In a drone's motor, two 6901 ball bearings (12 x 24 x 6 mm) share one rotating shaft. Something must keep their inner rings apart while a screw clamps the rings together along the shaft.

- Gap between the inner rings: 19 mm.
- Shaft: 11.99 mm, ground.
- Inner rings: 15.8 mm outside diameter. It must not touch the outer rings or seals.
- Surrounding bore, which stands still: 21 mm.
- Speed up to 4,600 rpm; damp air is drawn through the motor.
- The ends must be square, or the clamped rings will tilt.
- 1,200 are needed a year.

The clamp force passes through this piece, so it is a plain metal sleeve with two square ends, 19 mm long. Stainless 303 cuts cleanly and does not rust in the damp air.

The bore is 12.2 mm. It slides over the ground shaft with about 0.1 mm all round, so only the end faces locate it. The outside is 15 mm, 0.4 mm inside the edge of the inner rings, which keeps it off the seals and 3 mm from the standing bore. A wall of 1.4 mm remains, or 60 mm² under the clamp.

It is turned from tube and parted off, then the parted end is faced to length. Tumbling takes off the burrs that would otherwise sit between the faces.

CAD program (CadQuery, mm):

```python
"""Bearing spacer."""

import cadquery as cq

PILOT_LOW = 4
BEARING = (12, 24, 6)  # 6901
POST_TOP = 35
BEARING_Z = (PILOT_LOW, POST_TOP - BEARING[2])
SPACER_L = BEARING_Z[1] - BEARING_Z[0] - BEARING[2]


def sleeve(d, bore, low, high):
    return (
        cq.Workplane("XY", origin=(0, 0, low))
        .circle(d / 2)
        .circle(bore / 2)
        .extrude(high - low)
    )


result = sleeve(15, 12.2, 0, SPACER_L)
```
